This brace runs low along one side of a cutting table's bay, from a corner leg to a middle leg. It carries the side panels and the ends of the slag floor. We need 200 a year of this hand, two per table.

Datum: the bay's middle, the legs' inner face, and the level on which panels and floor rest.

- Legs: 9 mm holes at ±873, 15 and 37 down; their inside bend radius starts at ±901. The M8 screws' heads, 14 wide, lie inside the brace.
- Panel flanges, 25 deep: 5.5 mm holes at ±127.5, ±427.5 and ±727.5, 15 in.
- Floor pans, from 27 in: 5.5 mm holes at ±76, ±376, ±528 and ±828, 38 in. Their downturned flanges start 51.5 in.
- A tie from the opposite side: 9 mm holes 15 and 37 down, 305 to the right of the middle as seen from inside the table. Its end tab lies flat on the upright's inside, from 5 to 47 down and up to 20 to either side of the holes.

Panels and pans are screwed from above. Someone clearing slag may put 800 N on the floor's edge at mid-length.

Panels and floor pans need one level shelf, and the legs and the tie need an upright face. A 50 × 50 × 4 mm angle in S235 gives both; it is sawn, milled, drilled, tapped and powder coated.

Rolled angle of this size has a root radius of about 7 mm, which reaches 11 mm down. The legs' screw heads start 8 mm down and the tie's tab 5 mm down, so on the plain angle they would foul the radius by 3 and 6 mm and not seat flat. The corner is therefore milled square, flush with both 4 mm sides, over 30 mm at each end and over 60 mm centred on the tie's holes. The heads reach 24 mm in from the ends and the tab 20 mm from its holes, which leaves 6 and 10 mm for the cutter's radius.

The upright side hangs down, so the top stays flat for the panel flange and the pan ends beside it. The shelf gives the pans a 23 mm seat and stops 1.5 mm short of their flanges.

At mid-length, 800 N gives 800 × 1746 / 4 / 2570 mm³ = 136 MPa, below the steel's 235 MPa. That load sits well inside the upright, so it also twists the open section. The tie's two M8 holes, one above the other, let the tie resist this.

Fourteen holes in the shelf are tapped M5, so panels and pans are fixed from above without nuts. At 1780 mm long, the brace ends 11 mm before each leg's bend radius.

CAD program (CadQuery, mm):

```python
"""Side brace."""

import cadquery as cq

SIDES = (-1, 1)
PLATE = 6
CLEAR = {3: 3.4, 4: 4.5, 5: 5.5, 6: 6.6, 8: 9, 10: 11}  # ISO 273 medium clearance holes
FRAME_W = 1820
FRAME_L = 3660
HALF_W = FRAME_W / 2
HALF_BAY = FRAME_L / 4
INNER_X = HALF_W - PLATE
BOLT_IN = (42, 143)  # bolt columns, from the leg's corner
BRACE_BOLT_Z = (106, 128, 150)  # side braces take the lower two, cross braces the upper two
ANGLE_T = 4
ROOT_R = 7  # inside corner of rolled angle
ROOT_MILLED = 30  # the root is milled square so far in from each end, and to either side of the tie's holes
BRACE = 50
SIDE_BRACE_L = 1780
CROSS_BRACE_Z, SIDE_BRACE_Z = 165, 143  # top faces
CROSS_TIE_Y = FRAME_L / 6  # pairs of screws in the side braces, at the frame's third points
PANEL_PITCH = 855
PANEL_SCREWS, PANEL_SCREW_IN = (-300, 0, 300), 15
WALL_SCREWS = [s * PANEL_PITCH / 2 + x for s in SIDES for x in PANEL_SCREWS]
PAN_W = 452
PAN_SCREW_X = 866
PAN_SCREW_Y = 150
PANS_Y = [(k - 1.5) * PAN_W for k in range(4)]  # from the middle of a bay


def angle_bar(length, ledge, high):
    """An angle along x with its heel on the axis, the ledge toward +y and the upright hanging down by high."""
    root, middle = ANGLE_T + ROOT_R, ANGLE_T + ROOT_R * (1 - 0.5**0.5)
    return (
        cq.Workplane("YZ")
        .lineTo(ledge, 0)
        .lineTo(ledge, -ANGLE_T)
        .lineTo(root, -ANGLE_T)
        .threePointArc((middle, -middle), (ANGLE_T, -root))
        .lineTo(ANGLE_T, -high)
        .lineTo(0, -high)
        .close()
        .extrude(length / 2, both=True)
    )


def brace(length, half_span):
    bolts = [(s * (half_span - BOLT_IN[0]), z - CROSS_BRACE_Z) for s in SIDES for z in BRACE_BOLT_Z[1:]]
    seats = [(x, ANGLE_T + ROOT_R) for x in (-length / 2, CROSS_TIE_Y - half_span, length / 2)]
    return (
        angle_bar(length, BRACE, BRACE)
        .copyWorkplane(cq.Workplane("XY", origin=(0, 0, -ANGLE_T)))
        .pushPoints(seats)  # milled square, so that the legs' screw heads and the tie's tab seat flat
        .rect(2 * ROOT_MILLED, 2 * ROOT_R)
        .cutBlind(-2 * ROOT_R)
        .copyWorkplane(cq.Workplane("XZ"))
        .pushPoints(bolts)
        .hole(CLEAR[8], ANGLE_T)
        .copyWorkplane(cq.Workplane("XY"))
        .pushPoints([(x, PANEL_SCREW_IN) for x in WALL_SCREWS])
        .hole(5, ANGLE_T)
    )


bar = (
    brace(SIDE_BRACE_L, HALF_BAY)
    .copyWorkplane(cq.Workplane("XY"))
    .pushPoints([(y + s * PAN_SCREW_Y, INNER_X - PAN_SCREW_X) for y in PANS_Y for s in SIDES])
    .hole(5, ANGLE_T)
    .copyWorkplane(cq.Workplane("XZ"))
    .pushPoints([(CROSS_TIE_Y - HALF_BAY, z - SIDE_BRACE_Z) for z in BRACE_BOLT_Z[:2]])
    .hole(CLEAR[8], ANGLE_T)
)

result = bar
```
